A terminal joins one AAA cell to the circuit board of a lock. The cell sits in a drawer that slides away along +x. Datum: midway between the terminal's two board holes, on the board's back; x toward the cell, depth away from the board.

- Board 1 mm thick; holes 1.2 mm, 4 mm apart across x.
- Cell axis at depth 6.6. The cell's end stands at x = 4.3 to 5.6, depending on its make, and may be a flat or a 3.7 mm nub.
- Drawer's end wall at x = 2.6 to 4.1, with an opening 6.6 mm wide from depth 1.3 to 11.8.
- Free room back to x = −8 and down to depth 12; the next terminal is 10.6 mm to the side.
- Force 1.5 to 6 N over all cells; current up to 0.6 A.
- 60,000 a year.

Cell ends vary by more than 1 mm, so the spring must be long to keep its force within limits. There is little room toward the cell, so the strip first runs back 5 mm from the holes, then down, forward under the cell's axis and up to the cell. Its upper knee bears on the board's back, which spares the legs most of the bending; the solder joints still hold the push and a pull of about twice as much.

I take hard 301 stainless strip, 0.2 mm thick and 5 mm wide, formed on a multi-slide and nickel plated so that it takes solder. Bends have a 1 mm inside radius. A notch leaves two legs, 1 mm wide and 4 mm apart, and its edge stops against the board. The tip curves back from the cell, so the drawer slides on without catching it. I estimate 2 N on the shortest cell and 5 N on the longest, from a strip of about 2.1 N/mm that reaches x = 6.6 when free. The program draws this free shape, to which the strip is made. With its tip pressed back to x = 4.8, the upper knee opens from 47° to 61°, and the heel below it closes from 99° to 90°; a strip made to that pressed shape would miss the shortest cell by 0.8 mm.

CAD program (CadQuery, mm):

```python
"""Battery contact, drawn in its free shape. x = 0 is at the board's holes, and z runs up toward
the board, whose back is at z = 13.5: depth is 13.5 - z."""

import math

import cadquery as cq

BOARD_T, BOARD_TOP = 1, 14.5
BOARD_Z = BOARD_TOP - BOARD_T
CONTACT_W = 5
CONTACT_T = 0.2
CONTACT_BEND = 1
# Free: knee 47 degrees, heel 99, and the tip's bend reaches x = 6.6
CONTACT_PATH = [(0, BOARD_TOP + 0.3), (0, 11.4), (-5.6, 14.45), (-2.8, 3.2), (4.65, 3.85), (6.7, 7.85), (4.9, 10.1)]
LEG_W = 1
BASE = True, True, False


def left_of(start, end, distance):
    """The offset to the left of the line from start to end."""
    along = (end - start).normalized()
    return cq.Vector(-along.y, along.x) * distance


def strip(path, thickness, radius):
    """The side view of a bent strip, from its centre line."""
    points = [cq.Vector(x, z) for x, z in path]
    middle = radius + thickness / 2
    start = points[0] + left_of(points[0], points[1], thickness / 2)
    sketch = cq.Workplane("XZ").moveTo(start.x, start.y)

    # Up one side of the strip and back down the other, always on the left
    for way in (points, points[::-1]):
        if way is not points:
            start = way[0] + left_of(way[0], way[1], thickness / 2)
            sketch = sketch.lineTo(start.x, start.y)
        for before, corner, after in zip(way, way[1:], way[2:]):
            u = (before - corner).normalized()
            v = (after - corner).normalized()
            half = u.getAngle(v) / 2
            inward = (u + v).normalized()
            centre = corner + inward * (middle / math.sin(half))
            turns_left = u.cross(v).z < 0
            bend = radius if turns_left else radius + thickness
            tangent = middle / math.tan(half)
            first = centre + (corner + u * tangent - centre) * (bend / middle)
            last = centre + (corner + v * tangent - centre) * (bend / middle)
            mid = centre - inward * bend
            sketch = sketch.lineTo(first.x, first.y).threePointArc(
                (mid.x, mid.y), (last.x, last.y)
            )
        end = way[-1] + left_of(way[-2], way[-1], thickness / 2)
        sketch = sketch.lineTo(end.x, end.y)
    return sketch.close()


contact = (
    strip(CONTACT_PATH, CONTACT_T, CONTACT_BEND)
    .extrude(CONTACT_W / 2, both=True)
    .cut(
        cq.Workplane("XY", origin=(0, 0, BOARD_Z))
        .box(1, CONTACT_W - 2 * LEG_W, 3, centered=BASE)
    )
)

result = contact
```
